A water-driven gear train in a pool cleaner turns a sleeve that feeds a front and a rear nozzle in turn. This housing holds it all. Datum: the sleeve's axis at the nozzles' height; Y to the rear.

- Sleeve: 42.7 mm across at Z -12, 43.5 mm at Z 26.4. Its gear wheel rests on a rim at Z 27.
- Nozzles: 14 mm bore, at Y ±38, with 22 mm spigots 11 mm long and 22 x 2 O-rings. Forks on the chassis hold them in their sockets.
- Gears: up to 54.2 mm across, on 4 mm pins at Y 0 (foot at Z -10) and Y 32 (foot at Z 20).
- Cover: seats at Z 62, centred on Y 12, with a 103 mm spigot, an O-ring of 2.5 mm cord, and eight 4.2 mm screws at 61 mm radius.
- Support: two 4.2 mm screws from below at X ±35, Z 4.
- Water: 1.1 L/s at 0.4 bar, at worst 1 bar, when the cover lifts with 900 N.
- 150,000 a year.

This is a pressure vessel with a valve in its floor, injection moulded in ABS so that the screw bosses, ports and pin seats come in one piece.

- **Wall:** 104 mm bore, 3.3 mm thick. Hoop stress at 1 bar is 0.1 MPa x 52 / 3.3 = 1.6 MPa.
- **Seal:** a 107 mm gland round the 103 mm spigot leaves 2 mm for the 2.5 mm cord. The squeeze is radial, so a lifting cover does not release it.
- **Screws:** 112 N each at worst. A gusset ties every boss to the wall.
- **Floor:** it slopes at 2° toward the valve, and ribs below are deepest at the barrel, where the floor has its hole.
- **Barrel:** tapered like the sleeve, with 0.25 mm of play all round.
- **Ports:** 12 x 18 mm, about 210 mm² against the nozzle's 154 mm², so the nozzle stays the throttle.
- **Mould:** the core forms the inside and gland; two slides form the nozzle sockets and ports.

The model, in CadQuery:

```python
"""Timer case. The nozzles' axis lies at Z 110 here, which is Z 0 in the brief."""

import math
import cadquery as cq

WALL = 2.5
DRAFT, LEAST_DRAFT = 1.0, 0.55
SCREW_PILOT = 3.2
JET_Z = 110
MODULE = 1
PINION_TEETH = 11
WHEEL_TEETH = 53
GEAR_Y = MODULE * (PINION_TEETH + WHEEL_TEETH) / 2
GEAR_Z = 136.5
GEAR_PIN = 4
CASE_Y, CASE_R, CASE_FLOOR, CASE_TOP, CASE_FLANGE, CASE_SCREW_R = 12, 52, 131, 172, 57, 61
CASE_WALL = 3.3
CASE_EAR = 5.8
GLAND_R = CASE_R + 1.5
GLAND_H = 3.3
VALVE_R = 22
VALVE_Z = 96.8
VALVE_TOP = 137
CENTRE_PIN_Z, SIDE_PIN_Z = 100, 130  # the floors of their seats
PORT_W, PORT_H = 12, 18
SOCKET_Y, SOCKET_R, LEG_X, LEG_Z = 38, 11.15, 35, 114
CASE_SCREWS = [(CASE_SCREW_R * math.cos(a), CASE_Y + CASE_SCREW_R * math.sin(a)) for a in map(math.radians, range(0, 360, 45))]


def tan(degrees):
    return math.tan(math.radians(degrees))


def turned(points, plane="XZ"):
    """A solid of revolution from (radius, place along the axis); the axis is the plane's local y."""
    return cq.Workplane(plane).polyline(points).close().revolve(360, (0, 0, 0), (0, 1, 0))


def upright(x, y):
    return cq.Plane.named("XZ", (x, y, 0))


def along_y(x, z):
    return cq.Plane.named("XY", (x, 0, z))


def pin(radius, root, tip, plane="XZ", draft=DRAFT):
    """A drafted pin, or the hole that such a pin leaves: radius at its root, less at its tip."""
    return turned([(0, root), (radius, root), (radius - abs(tip - root) * tan(draft), tip), (0, tip)], plane)


def cored(radius, mouth, end, plane="XZ"):
    """A cored hole: radius holds at its end, and it opens toward its mouth by the least draft."""
    return pin(radius + abs(end - mouth) * tan(LEAST_DRAFT), mouth, end, plane, LEAST_DRAFT)


def rib(x0, x1, y0, y1, root, tip, draft=0.6):
    """A drafted upright rib: its sizes hold at the tip, and it grows toward its root."""
    g = abs(tip - root) * tan(draft)
    return (
        cq.Workplane("XY", origin=((x0 + x1) / 2, (y0 + y1) / 2, root))
        .rect(x1 - x0 + 2 * g, y1 - y0 + 2 * g)
        .workplane(offset=tip - root)
        .rect(x1 - x0, y1 - y0)
        .loft(ruled=True)
    )


PIN_SEAT = GEAR_PIN / 2 + 0.03


def barrel_radius(z):
    return VALVE_R - (VALVE_TOP - z) * tan(0.55)


def case_floor(lower):
    """All above the case's floor, a funnel toward the valve."""
    return turned([(0, CASE_FLOOR - 1 - lower), (80, CASE_FLOOR - 1 - lower + 80 * tan(2)), (80, 200), (0, 200)])


def case_port():
    """Socket and port of the +Y jet, as its slide forms them."""
    socket = turned(
        [
            (0, VALVE_R + 3),
            (SOCKET_R - 0.15, VALVE_R + 3),
            (SOCKET_R, SOCKET_Y - 2.7),
            (12.6, SOCKET_Y - 2.7),
            (12.6, SOCKET_Y + 1),
            (0, SOCKET_Y + 1),
        ],
        along_y(0, JET_Z),
    )
    sections = [
        cq.Sketch()
        .rect(PORT_W + 2 * g, PORT_H + 2 * g)
        .vertices()
        .fillet(3)
        .moved(cq.Location(cq.Vector(0, 0, -y)))
        for y, g in ((VALVE_R - 3, 0), (VALVE_R + 4, 0.15))
    ]
    port = cq.Workplane("XZ", origin=(0, 0, JET_Z)).placeSketch(*sections).loft(ruled=True)
    return socket.union(port)


def case_plate(z0, z1):
    """The case's flange with its screw ears, drafted from z0."""
    plate = pin(CASE_FLANGE, z0, z1, upright(0, CASE_Y))
    for x, y in CASE_SCREWS:
        plate = plate.union(pin(CASE_EAR, z0, z1, upright(x, y)))
    return plate


def make_timer_case():
    centre, bottom = upright(0, CASE_Y), VALVE_Z - 4
    case = (
        pin(CASE_R + CASE_WALL, CASE_TOP, CASE_FLOOR - 6, centre)
        .intersect(case_floor(CASE_WALL))
        .union(case_plate(CASE_TOP - 3, CASE_TOP))
        .union(pin(CASE_FLANGE - 0.1, CASE_TOP - 3, CASE_TOP - GLAND_H - WALL, centre))
    )

    # screw bosses, each tied to the wall by a gusset
    for x, y in CASE_SCREWS:
        case = case.union(pin(4.3, CASE_TOP - 1, CASE_TOP - 15, upright(x, y)))
    gusset = (
        cq.Workplane("XZ")
        .polyline([
            (CASE_R, CASE_TOP - 1),
            (CASE_SCREW_R - 2.5, CASE_TOP - 1),
            (CASE_SCREW_R - 2.7, CASE_TOP - 16),
            (CASE_R, CASE_TOP - 34),
        ])
        .close()
        .extrude(3, both=True)
        .intersect(rib(0, 70, -1.1, 1.1, CASE_TOP, CASE_TOP - 35))
    )
    for a in range(0, 360, 45):
        case = case.union(gusset.rotate((0, 0, 0), (0, 0, 1), a).translate((0, CASE_Y, 0)))

    # ribs under the floor, deepest at the barrel
    floor_ribs = [
        rib(VALVE_R, 70, -1.1, 1.1, CASE_FLOOR, LEG_Z).rotate((0, 0, 0), (0, 0, 1), a)
        for a in (0, 30, 150, 180, 220, 320)
    ]
    side_rib = rib(17.5, 19.7, 12, 70, CASE_FLOOR, LEG_Z)
    floor_ribs += [side_rib, side_rib.mirror("YZ")]
    under = turned(
        [(0, LEG_Z + 1), (30, LEG_Z + 1), (70, LEG_Z + 9), (70, CASE_FLOOR), (0, CASE_FLOOR)]
    ).intersect(pin(CASE_R + 2, CASE_FLOOR, LEG_Z, centre))
    for r in floor_ribs:
        case = case.union(r.intersect(under))

    case = case.cut(pin(CASE_R, CASE_TOP, CASE_FLOOR - 6, centre).intersect(case_floor(0)))
    case = case.cut(
        turned(
            [
                (0, CASE_TOP - GLAND_H),
                (GLAND_R, CASE_TOP - GLAND_H),
                (GLAND_R, CASE_TOP - 0.6),
                (GLAND_R + 0.4, CASE_TOP),
                (0, CASE_TOP),
            ],
            centre,
        )
    )

    # valve barrel with its two sockets
    barrel = turned([
        (0, bottom),
        (VALVE_R + 2.2, bottom),
        (VALVE_R + 2.8, CASE_FLOOR - 1),
        (VALVE_R + 2.4, VALVE_TOP),
        (0, VALVE_TOP),
    ]).faces("<Z").edges().fillet(2)
    bore = turned([
        (0, bottom + WALL),
        (barrel_radius(bottom + WALL), bottom + WALL),
        (VALVE_R, VALVE_TOP - 0.5),
        (VALVE_R + 0.5, VALVE_TOP),
        (0, VALVE_TOP),
    ])
    case = (
        case.union(barrel)
        .union(pin(14.9, 12, SOCKET_Y, along_y(0, JET_Z)).mirror("XZ", union=True))
        .union(pin(4.5, CASE_FLOOR - 1, LEG_Z, upright(LEG_X, 0)).mirror("YZ", union=True))
        .union(pin(4.1, CASE_FLOOR - 1, GEAR_Z, upright(0, GEAR_Y)))
        .cut(bore)
        .cut(case_port().mirror("XZ", union=True))
        .union(pin(4.3, bottom + 1, CENTRE_PIN_Z + 7))
        .cut(pin(2, bottom - 1, CENTRE_PIN_Z - WALL))
    )
    for y, z in ((0, CENTRE_PIN_Z), (GEAR_Y, SIDE_PIN_Z)):
        case = case.cut(cored(PIN_SEAT, z + 8, z, upright(0, y)))
    case = case.cut(cored(SCREW_PILOT / 2, LEG_Z, LEG_Z + 14.8, upright(LEG_X, 0)).mirror("YZ", union=True))
    for x, y in CASE_SCREWS:
        case = case.cut(cored(SCREW_PILOT / 2, CASE_TOP + 1, CASE_TOP - 16, upright(x, y)))
    return case


result = make_timer_case()
```
